Between a serving robot's two uprights, below its lowest tray, this cover catches spills and keeps them off the frame and electronics underneath. From the robot's axis (y to the rear) and the floor: ten standoffs end at 347 mm and take M4 screws from above, at x = ±170 with y = -108, 8 and 124, and at x = ±128 with y = -84 and 96. White shells of 242 mm inside radius surround it; their side rims stand at 344 mm and, seen from the front, sweep up into the uprights' edges with a radius of 105 mm, toward x = ±115 at the front upright and ±106 at the rear one. The rims carry 3 mm foam tape inside. The uprights' black liners begin at 393 mm, with faces at y = -178 and 200. Two frame webs at x = ±70 reach up to 334 mm between y = -140 and 140, and 362 at the uprights. It is wiped daily and may bear a dropped plate. 600 a year.

One closed skin with soft corners is what keeps liquid out and wipes clean, so the deck is a single sheet of 3 mm textured ABS, thermoformed, then drilled and cut round on the router.

Its floor lies on the standoffs with the top at 350 mm. A well of 244 × 196 mm in the middle holds about half a litre. It is 12 mm deep, so its underside is at 335, just 1 mm above the webs; a deeper one would touch them.

Toward the uprights the floor sweeps up in coves of 70 mm radius to 392 mm, and meets the liners' faces within 1 mm, without a corner to trap food. At the sides it slopes down about 6 mm to the shells' rims, so an overflow runs off outside. The edge leaves 1.9 mm for the 3 mm tape, which squeezes it by a third. Holes of 5.5 mm for the M4 screws take up forming tolerances; they are not sealed, so the plate below has drains.

CAD program (CadQuery, mm):

```python
"""Deck."""

import math
import cadquery as cq

WALL = 3  # all formed covers
CLEAR = {3: 3.4, 4: 4.5, 5: 5.5, 6: 6.6, 8: 9, 10: 11}  # clearance holes, ISO 273 medium
TIER_R = 245
TIER_RIM = 344
COLUMN_FOOT = [(260, 280), (260, TIER_RIM), (115, TIER_RIM, 105), (115, 535, 1500)]
COLUMN_EDGE = [*COLUMN_FOOT, (162, 1000)]
UPRIGHT_FOOT = [(260, 280), (260, TIER_RIM), (106, TIER_RIM, 105)]
UPRIGHT_EDGE = [*UPRIGHT_FOOT, (96, 1019, 85)]
FRONT_Y = -178
REAR_Y = 200
LINER_FOOT = 392
DECK_Z, DECK_R, DECK_BEVEL_W, DECK_COVE_R, DECK_COVE_IN, DECK_EDGE_R = 350, 241.4, 11, 70, 5, 7
SEAL_GAP = 1.9
DECK_RIM_Y = -0.4
WELL_W, WELL_L, WELL_Y, WELL_DEEP, WELL_R, WELL_EDGE_R = 244, 196, 6, 12, 28, 12
DECK_SCREWS = [(side * 170, 8 + row * 116) for side in (1, -1) for row in (-1, 0, 1)] + [(side * 128, WELL_Y + row * 90) for side in (1, -1) for row in (-1, 1)]


def tan(degrees):
    return math.tan(math.radians(degrees))


def both(half):
    """A whole outline from its right half, listed from the bottom up."""
    return [*half, *[(-p[0], *p[1:]) for p in reversed(half) if p[0]]]


def moved_in(points, by):
    """The corners of an anticlockwise outline with all its sides moved in."""
    moved = []
    for k, p in enumerate(points):
        a, b, c = (cq.Vector(*q[:2]) for q in (points[k - 1], p, points[(k + 1) % len(points)]))
        mean = (b - a).normalized() + (c - b).normalized()
        b = b + cq.Vector(-mean.y, mean.x) * (2 * by / mean.Length**2)
        moved.append((b.x, b.y, *p[2:]))
    return moved


def outline(workplane, points, inset=0):
    """An anticlockwise outline (x, y, corner radius) from a sharp first corner, or its parallel that lies inset further in."""
    points = moved_in(points, inset)
    drawn = workplane.moveTo(*points[0][:2])
    for k in range(1, len(points)):
        p = points[k]
        a, b, c = (cq.Vector(*q[:2]) for q in (points[k - 1], p, points[(k + 1) % len(points)]))
        if len(p) == 2:
            drawn = drawn.lineTo(b.x, b.y)
            continue
        u, v = (b - a).normalized(), (c - b).normalized()
        turn = math.atan2(u.cross(v).z, u.dot(v))
        r = p[2] - inset * math.copysign(1, turn)
        leg = r * math.tan(abs(turn) / 2)
        start, end = b - u * leg, b + v * leg
        middle = b + (v - u).normalized() * (r * (1 / math.cos(turn / 2) - 1))
        drawn = drawn.lineTo(start.x, start.y).threePointArc((middle.x, middle.y), (end.x, end.y))
    return drawn.close()


def across(points, inset=0, reach=300):
    """A side profile (y, z, radius) drawn out right across the robot."""
    return outline(cq.Workplane("YZ", origin=(-reach, 0, 0)), points, inset).extrude(2 * reach)


def frontal(points, inset=0):
    """An outline seen from the front, drawn out through the front half of the robot."""
    return outline(cq.Workplane("XZ"), points, inset).extrude(300)


def between(faces, others):
    """The edges where two sets of faces meet."""
    edges = others.edges().vals()
    return faces.edges().filter(lambda edge: any(edge.isSame(other) for other in edges))


DECK_LOW, DECK_HIGH = DECK_Z - WELL_DEEP - WALL - 10, LINER_FOOT + 10
DECK_RIM_R = TIER_R - WALL - SEAL_GAP


def deck_body(inset=0):
    """A bevelled disc with a shoulder toward each upright, dished from front to rear, with a well in the middle."""
    slope = (DECK_Z - TIER_RIM + 0.5) / DECK_BEVEL_W
    low, high = DECK_LOW - 2 * inset, DECK_HIGH + 2 * inset
    front, rear = FRONT_Y - DECK_COVE_IN, REAR_Y + DECK_COVE_IN
    top_z = DECK_Z - inset

    bevel = [(DECK_R - DECK_BEVEL_W + (DECK_Z - z) / slope, z) for z in (low, high)]
    body = outline(cq.Workplane("XZ"), [(-inset, low), *bevel, (-inset, high)], inset).revolve(360, (0, 0, 0), (0, 1, 0))
    for edge, turn in ((COLUMN_EDGE, 0), (UPRIGHT_EDGE, 180)):
        body = body.union(frontal(both(edge), 1.5 + inset).rotate((0, 0, 0), (0, 0, 1), turn))
    body = body.intersect(
        across([(-300, low), (300, low), (300, high), (rear, high + 30), (rear, DECK_Z, DECK_COVE_R), (front, DECK_Z, DECK_COVE_R), (front, high + 30), (-300, high)], inset)
    )

    top = body.faces().filter(lambda face: abs(face.BoundingBox().zmin - top_z) < 0.01)
    flanks = body.faces().filter(lambda face: face.geomType() != "PLANE" and face.BoundingBox().zmin < TIER_RIM and face.BoundingBox().zmax > DECK_Z)
    body = between(top, flanks).fillet(DECK_EDGE_R - inset)

    grow = inset * tan(22.5)
    floor = (
        cq.Sketch()
        .rect(WELL_W + 2 * (grow - WELL_DEEP), WELL_L + 2 * (grow - WELL_DEEP))
        .vertices()
        .fillet(WELL_R + grow - WELL_DEEP)
    )
    well = cq.Workplane("XY", origin=(0, WELL_Y, top_z - WELL_DEEP)).placeSketch(floor).extrude(WELL_DEEP + 1, taper=-45)
    rim = cq.selectors.BoxSelector(
        (-WELL_W / 2 - 5, WELL_Y - WELL_L / 2 - 5, top_z - 0.1),
        (WELL_W / 2 + 5, WELL_Y + WELL_L / 2 + 5, top_z + 0.1),
    )
    return body.cut(well).edges(rim).fillet(WELL_EDGE_R - inset)


rim_disc = cq.Workplane("XY", origin=(0, DECK_RIM_Y, DECK_LOW + 1)).circle(DECK_RIM_R).extrude(LINER_FOOT - DECK_LOW - 1)
screw_holes = (
    cq.Workplane("XY", origin=(0, 0, DECK_Z - 2 * WALL))
    .pushPoints(DECK_SCREWS)
    .circle(CLEAR[5] / 2)
    .extrude(4 * WALL)
)

result = deck_body().cut(deck_body(WALL)).intersect(rim_disc).cut(screw_holes)
```
